This bolt closes the back of an air hammer and clamps its cylinder into the housing. Measure forward from the face under its head.

That face bears on a hard washer, 39 mm outside and 27.3 mm inside, at the end of a round housing 42 mm in diameter. The cylinder's mouth lies 2.3 mm forward and has an M27 x 1.5 thread 12 mm long. A 24 mm piston runs in the cylinder. Its rear stop must be 14.3 mm forward, and the bolt is that stop.

Behind the piston the air reaches 6 bar, which pushes on the bolt with up to 340 N, about 4,000 times a minute. The bolt is undone only for overhaul. The back of the tool gets knocked and rained on, so nothing should catch on clothing. Make 4,000 a year.

One turned piece of C45 does the clamping, the sealing-off and the stopping. The stud is 14.3 mm long, so its flat end is the piston's stop. Its first 3 mm are relieved to 24.9 mm, which bridges the 2.3 mm gap before the cylinder's thread begins. The bare thread would leak and could shake loose, so it is degreased and screwed in with a medium-strength threadlocker, which seals it, holds it and still lets the key undo it for overhaul.

The head is 42 mm across, flush with the housing, and 8.5 mm high with a 1.5 mm rounded edge. An outside hexagon would give clothing corners to catch on, so the drive is a socket for a 14 mm key. It is broached 8 mm deep over a 14 mm pilot hole that goes 10 mm deep. That leaves 12.8 mm of solid metal in front of the air. Blackening and oil protect it from the rain.

The part in CadQuery (millimetres):

```python
"""Rear bolt."""

import math

import cadquery as cq

TAIL_X = 146
TAIL_D = 42
REAR_THREAD = 27
PITCH = 1.5
WASHER_T = 1
WASHER_RECESS = 0.7
BLOW_X = 50
STROKE = 20
PISTON_L = 62
BOLT_X, BOLT_HEAD_H, BOLT_EDGE_R = TAIL_X - WASHER_RECESS + WASHER_T, 8.5, 1.5
BOLT_L = BOLT_X - (BLOW_X + PISTON_L + STROKE)
SOCKET, SOCKET_DEPTH, SOCKET_PILOT_D, SOCKET_PILOT_DEPTH = 14.1, 8, 14, 10  # for a 14 mm hexagon key


def turned(profile):
    """A round body about z from its outside (diameter, z), closed on the axis at both ends."""
    points = [(0, profile[0][1]), *((d / 2, z) for d, z in profile), (0, profile[-1][1])]
    return cq.Workplane("XZ").polyline(points).close().revolve(360, (0, 0), (0, 1))


def stud(d, pitch, length):
    """A thread under a head at z = 0: its relief, its length and its lead-in."""
    root, relief = d - 1.4 * pitch, 2 * pitch
    return [(root, 0), (root, relief), (d, relief), (d, length - 0.7 * pitch), (root, length)]


head = cq.Workplane("XY", origin=(0, 0, -BOLT_HEAD_H))
pilot = head.circle(SOCKET_PILOT_D / 2).extrude(SOCKET_PILOT_DEPTH)
socket = head.polygon(6, SOCKET / math.cos(math.pi / 6)).extrude(SOCKET_DEPTH)

bolt = (
    turned([(TAIL_D, -BOLT_HEAD_H), (TAIL_D, 0), *stud(REAR_THREAD, PITCH, BOLT_L)])
    .edges("<Z")
    .fillet(BOLT_EDGE_R)
    .cut(pilot)
    .cut(socket)
)

result = bolt
```
